This is the side wall of a robot's hull, with drives on its inner face and track axles on its outer. Datum: the idle axle's centre, x towards the driven axle, y up.

- The space it closes runs from x −59.5 to 389.5 mm and y −50.5 to 148 mm, with 2.5 mm radii in its two lower corners.
- Axle housings at x 0 and 330: 75 mm spigots with an O-ring, six M5 on a 90 mm circle, the first on the x axis.
- Drive cases at both axles: M5 at ±39.5/±39.5 mm, 5 mm dowels at ±26/62 mm; two more M5 at 235.25/±21.5 mm.
- Pinion bearing, 27 × 4 mm, under a 28 × 4 mm sealing cap pressed in from outside, at 260.25/0.
- The track's back plate, 5 mm thick, lies flat on the outer face under the housings' flanges, and covers the cap.
- Cross bars: M4 at −55.5 and 385.5/141 mm.
- Top edge: six M4 from x −30 at 78 mm pitch, 4 mm from the inner face. Lower edge: eight M3 from −45 at 60 mm, 3.5 mm from it.

A flipper can load an axle with 490 N, 83 mm outboard, and 80 N m. The driven axle is rear on the right, front on the left. 24 a year.

Gears on one face and axles on the other must stay square to each other. So the wall is a 6061-T6 plate milled parallel on both faces, and it is screwed and bedded in sealant, because welding would warp it.

The thickness follows from the pinion's seat: 4 mm of bearing and 4 mm of cap make 8 mm. The same 8 mm gives the housing screws a full M5 thread against 490 N × 83 mm = 41 N m.

Most of the plate carries nothing, so five pockets, 5.5 mm deep, leave a 2.5 mm skin. They open inward, which keeps the outside smooth, and stop short of the edge threads. Their 10 mm corners suit a stout cutter.

The bores have a 1 mm chamfer outside, to lead in the O-rings. Because the driven axles lie diagonally opposite, the same piece turned round serves the other side.

The part in CadQuery (millimetres):

```python
"""Hull wall. The drives seat on one face and the axles on the other, so both are milled parallel, and it is not welded: it is bedded in adhesive sealant and screwed.
z counts outward from the robot's middle: the inner face lies at 127, the outer at 135."""

import math
import cadquery as cq

PITCH = {3: 0.5, 4: 0.7, 5: 0.8, 6: 1}  # ISO metric coarse
CLEAR = {3: 3.4, 4: 4.5, 5: 5.5, 6: 6.6}  # ISO 273 medium
LEAD_IN = 0.5
DOWEL_D = 5
PIN_FIT = 0.02
BEARINGS = {"6908": (40, 62, 12), "6807": (35, 47, 7), "6805": (25, 37, 7), "6804": (20, 32, 7), "6704": (20, 27, 4), "6002": (15, 32, 9), "7002": (15, 32, 9),
            "608": (8, 22, 7)}
AXLE_Z, FRONT_Y, WHEELBASE = 89, 62, 330
HULL_L = 2 * FRONT_Y + WHEELBASE
HULL_W, HULL_LOW, HULL_TOP, TUB_T, WALL_T = 270, 36, 237, 2.5, 8
WALL_OUT = HULL_W / 2
WALL_IN = WALL_OUT - WALL_T
WALL_POCKETS = [(-214, -74, 82, 130), (-68, 68, 82, 130), (74, 214, 82, 130), (-108, 46, -40, 76), (52, 112, 32, 76)]
WALL_POCKET_DEEP, POCKET_CORNER = 5.5, 10
BAR_W = 8
BAR_H = 14
BELLY_SCREW_X, BELLY_SCREW_Y = WALL_IN + 3.5, [HULL_L / 2 + y for y in range(-210, 211, 60)]
DECK_SCREW_X = WALL_OUT - WALL_T / 2
DECK_SCREW_Y = [HULL_L / 2 + y for y in range(-195, 196, 78)]
BAR_Y = (TUB_T + BAR_W / 2, HULL_L - TUB_T - BAR_W / 2)
HOUSING_SPIGOT = 75
HOUSING_PCD = 90
END_CAP = (28, 4)
SPUR_M = 1.5
SPUR_TEETH = 62
PINION_TEETH = 31
SPUR_CENTRES = SPUR_M * (SPUR_TEETH + PINION_TEETH) / 2
CASE_SCREWS = [(x, y) for x in (-39.5, 39.5) for y in (-39.5, 39.5)]
CASE_DOWELS = [(-26, 62), (26, 62)]
NOSE_SCREWS = [(-25, -21.5), (-25, 21.5)]


def circle_of(pcd, count, start=0):
    return [(pcd / 2 * math.cos(a), pcd / 2 * math.sin(a)) for a in (math.radians(start + k * 360 / count) for k in range(count))]


def tapped(points, y, way, d, depth, pitches=2):
    """Blind thread, with the core hole so many pitches deeper."""
    return (
        cq.Workplane("XZ", origin=(0, y, 0))
        .pushPoints(points)
        .circle(d / 2)
        .extrude(way * depth)
        .pushPoints(points)
        .circle((d - PITCH[d]) / 2)
        .extrude(way * (depth + pitches * PITCH[d]))
    )


AXLES = (0, WHEELBASE)  # along a main crawler; the second is the driven one
HOUSING_SCREWS = circle_of(HOUSING_PCD, 6)
TRACK_MOTOR_X = WHEELBASE - SPUR_CENTRES
WALL_SCREWS = [(a + x, y) for a in AXLES for x, y in CASE_SCREWS] + [(TRACK_MOTOR_X + x, y) for x, y in NOSE_SCREWS]
JOURNAL_SEAT = BEARINGS["6704"][1]
WALL_DOWELS = [(a + x, y) for a in AXLES for x, y in CASE_DOWELS]
WALL_LOW, WALL_TOP = HULL_LOW + TUB_T - AXLE_Z, HULL_TOP - AXLE_Z
BAR_ENDS = [(y - FRONT_Y, WALL_TOP - BAR_H / 2) for y in BAR_Y]
WALL_TOP_TAPS = [(y - FRONT_Y, DECK_SCREW_X) for y in DECK_SCREW_Y]
WALL_LOW_TAPS = [(y - FRONT_Y, BELLY_SCREW_X) for y in BELLY_SCREW_Y]

part = (
    cq.Workplane("XY", origin=(0, 0, WALL_IN))
    .moveTo(WHEELBASE / 2, (WALL_LOW + WALL_TOP) / 2)
    .rect(HULL_L - 2 * TUB_T, WALL_TOP - WALL_LOW)
    .extrude(WALL_T)
    .edges("|Z and <Y")
    .fillet(TUB_T)
    .pushPoints([(a, 0) for a in AXLES])
    .circle(HOUSING_SPIGOT / 2)
    .cutThruAll()
    .faces(">Z")
    .edges(cq.selectors.RadiusNthSelector(-1))
    .chamfer(2 * LEAD_IN)  # for the O-ring
    .pushPoints(WALL_SCREWS)
    .circle(CLEAR[5] / 2)
    .cutThruAll()
    .pushPoints(BAR_ENDS)
    .circle(CLEAR[4] / 2)
    .cutThruAll()
    .pushPoints([(a + x, y) for a in AXLES for x, y in HOUSING_SCREWS])
    .circle(5 / 2)
    .cutThruAll()
    .pushPoints(WALL_DOWELS)
    .circle((DOWEL_D - PIN_FIT) / 2)
    .cutThruAll()
)

for x0, x1, y0, y1 in WALL_POCKETS:
    pocket = (
        cq.Workplane("XY", origin=(WHEELBASE / 2, 0, WALL_IN))
        .moveTo((x0 + x1) / 2, (y0 + y1) / 2)
        .rect(x1 - x0, y1 - y0)
        .extrude(WALL_POCKET_DEEP)
        .edges("|Z")
        .fillet(POCKET_CORNER)
    )
    part = part.cut(pocket)

# from outside; the back plate holds the cap in, and the cap the bearing
for d, depth in [(JOURNAL_SEAT, WALL_T), END_CAP]:
    part = part.cut(cq.Workplane("XY", origin=(TRACK_MOTOR_X, 0, WALL_OUT)).circle(d / 2).extrude(-depth))

part = part.cut(tapped(WALL_TOP_TAPS, WALL_TOP, 1, 4, 12))
part = part.cut(tapped(WALL_LOW_TAPS, WALL_LOW, -1, 3, 7))

result = part
```
